- The rear wall of the steel box round a hydraulic hammer's percussion cell. 40 a year.
- Datum: the box's top end, and the hammer's axis. The box is 1,204 mm long; its side plates' inner faces are 238 mm apart.
- Polyurethane dampers set the wall's inner face: 190 mm from the axis over the first 104 mm, and 119 mm over the last 100 mm.
- The cell's valve block and accumulator stand up to 175 mm off the axis, as far as 651 mm down.
- Access from behind: a gas charging valve at 174 mm; two hose nuts, 53 mm across corners, at 374 and 434 mm, 32 mm to either side of the middle, their outer ends 192 mm off the axis; a grease nipple at 974 mm; two 36 mm retaining pins at 1,034 mm, 48.3 mm to either side, to be driven out forwards.
- It takes knocks from rock and shares a 20 kN thrust.

The box must be deep over the valve gear and slim near the rock, so the wall steps in by 71 mm below the accumulator. It is one S355 plate, 238 mm wide, laser-cut flat with its openings and then rolled. Two opposite bends of 22 degrees, 130 mm inside radius, make the step without a cross seam.

The 15.9 mm thickness is for knocks: even the whole 20 kN over the 108 mm of plate left beside a window is only 12 MPa.

A 130 x 130 mm window serves the charging valve. The one at the hoses is 150 x 130 mm, which clears both nuts by 6 mm. They end 14 mm below the wall's outer face, where a flat spanner cannot swing: they need a crow-foot spanner on an extension. As drawn, it does not go in: its jaws for these 46 mm nuts are about 95 mm wide, so they reach 48 mm from a nut's middle, and the window's edge is only 33 mm away. This window must grow to 170 x 170 mm, which gives 53 mm there; the 68 mm of plate then left beside it would bear the 20 kN at 19 MPa. The windows' 35 mm corners avoid crack starters under the hammer's shocks. Lower down, a 40 mm hole admits a grease gun, and two 20 mm holes pass a drift but hold the pins back. Long edges and the outer rims of the openings are broken by 0.5 mm.

CAD program (CadQuery, mm):

```python
"""Housing back.

X runs down the hammer's axis, with the box's top end at x = 215.8; the wall lies toward -Y, and Z runs across it.
"""

import math
import cadquery as cq

T16 = 15.88
T25 = 25.4
EDGE_BREAK = 0.5  # ground at 45 degrees off the long edges and the outer rims of the openings
MOUNT_AT = 165
MOUNT_T = T25
ROOM = 119
ROOM_BACK = 190
WALL_T = T16
HOUSING_END = 1420
HOUSING_TOP = MOUNT_AT + 2 * MOUNT_T
BULGE, WAIST = (860, 130 - ROOM_BACK, 130), (1090, -ROOM - 146, -146)
WINDOWS = [(390, 130), (620, 150)]
WINDOW_W = 130
DRIFT_HOLE = 20
PASTE_AT = 1190
PASTE_HOLE = 40
RETAINER_D = 36
RETAINER_AT = 1250
TOOL_LEVEL = 30
RETAINER_X = TOOL_LEVEL + 0.3 + RETAINER_D / 2


def run(a, b):
    """The two ends of the belt's straight from circle a to circle b."""
    dx, dy = b[0] - a[0], b[1] - a[1]
    heading = math.atan2(dy, dx) - math.asin((b[2] - a[2]) / math.hypot(dx, dy))
    out = math.sin(heading), -math.cos(heading)
    return [(x + out[0] * r, y + out[1] * r) for x, y, r in (a, b)]


def grown(circles, t):
    return [(x, y, r + t) for x, y, r in circles]


def belt_points(circles):
    """The ends of all the straights of an open belt, in order."""
    return [point for a, b in zip(circles, circles[1:]) for point in run(a, b)]


BACK_LINE = [(HOUSING_TOP, -ROOM_BACK, 0), BULGE, WAIST, (HOUSING_END, -ROOM, 0)]
edge = EDGE_BREAK

inner = belt_points(BACK_LINE)
outer = belt_points(grown(BACK_LINE, WALL_T))

back = (
    cq.Workplane("XY")
    .moveTo(*inner[0])
    .lineTo(*inner[1])
    .tangentArcPoint(inner[2], relative=False)
    .lineTo(*inner[3])
    .tangentArcPoint(inner[4], relative=False)
    .lineTo(*inner[5])
    .lineTo(*outer[5])
    .lineTo(*outer[4])
    .tangentArcPoint(outer[3], relative=False)
    .lineTo(*outer[2])
    .tangentArcPoint(outer[1], relative=False)
    .lineTo(*outer[0])
    .close()
    .extrude(ROOM, both=True)
    .faces("|Z")
    .edges("not |Y")
    .chamfer(edge)
)

for x, length in WINDOWS:
    window = (
        cq.Workplane("XZ")
        .center(x, 0)
        .rect(length, WINDOW_W)
        .extrude(2 * ROOM_BACK)
        .edges("|Y")
        .fillet(35)
    )
    back = back.cut(window)

# a drift drives the retaining pins out
drift_holes = (
    cq.Workplane("XZ")
    .pushPoints([(RETAINER_AT, -RETAINER_X), (RETAINER_AT, RETAINER_X)])
    .circle(DRIFT_HOLE / 2)
    .extrude(2 * ROOM_BACK)
)
paste_hole = cq.Workplane("XZ").center(PASTE_AT, 0).circle(PASTE_HOLE / 2).extrude(2 * ROOM_BACK)
back = back.cut(drift_holes).cut(paste_hole)

rims = [rim for face in back.faces("-Y").vals() for wire in face.innerWires() for rim in wire.Edges()]
result = back.newObject(rims).chamfer(edge)
```
